A robot's drive wheel hangs on a sprung rocker that swings 4 degrees each way. This part is the rocker's bearing housing.

- It turns about a fixed 16 mm pin between two chassis plates whose inner faces are 94 mm apart.
- Two flanged composite bushes run on the pin: 18 mm outside, 12 mm long overall, with a 24 mm flange 1 mm thick. The flanges take the side thrust against the plates.
- About 1 mm of total end play is wanted.
- The rocker's 12 mm steel beam is welded round the housing, with its middle 27 mm outboard of the housing's middle. The beam's hole is 30.2 mm.
- One bush may see 1,300 N.
- Mopped indoor floors; 600 pieces a year.

The length follows from the gap: 94 mm less two 1 mm flanges and 1 mm of play leaves 91 mm. The outside is 30 mm, which slips into the beam's hole with 0.2 mm to spare for welding. With a 16 mm bore the wall is 7 mm at welding, thick enough to weld without burning through, and 6 mm of it stays round the finished 18 mm bore.

I use heavy S355 tube, which welds well to the beam, and only face and chamfer it on the lathe. The bore is finished after welding, because the weld sits off centre and pulls the tube out of line. A tube welded with its finished 18 mm bore would leave nothing to cut, and a reamer alone follows a hole that is out of line. So the tube is drawn as it is welded, with a 16 mm bore, that of 30 x 7 mm tube, which leaves 1 mm a side to cut. After welding, a core drill opens it to 17.75 mm through the whole length and a reamer finishes it to 18 H7 in the same clamping, which puts both seats on a common axis.

At 1,300 N a bush carries 1,300 / (16 x 12) = 6.8 MPa, light for a composite bush that only rocks. The 0.5 mm chamfers on the outside help the tube into the beam's hole; those of the bore, also 0.5 mm, guide the bushes in and are cut after reaming.

CAD program (build123d, mm):

```python
"""Pivot tube."""

from build123d import *

RAIL_Y = 212
RAIL_W = 40
SPLASH_Y = 132
BUSH_D = 18
BUSH_FLANGE = 1
EYE_T = 6
EYE_YS = (SPLASH_Y + EYE_T, RAIL_Y + RAIL_W / 2)  # the faces between which the rocker turns
TUBE_D = 30
TUBE_BORE = BUSH_D - 2  # as welded; a core drill and a reamer then open it to BUSH_D
END_PLAY = 1
TUBE_L = EYE_YS[1] - EYE_YS[0] - 2 * BUSH_FLANGE - END_PLAY
LEAD_IN = 0.5

with BuildPart() as tube:
    Cylinder(TUBE_D / 2, TUBE_L)
    chamfer(tube.edges().filter_by(GeomType.CIRCLE), LEAD_IN)
    Hole(TUBE_BORE / 2)  # its own chamfers are cut after reaming

result = tube.part
```
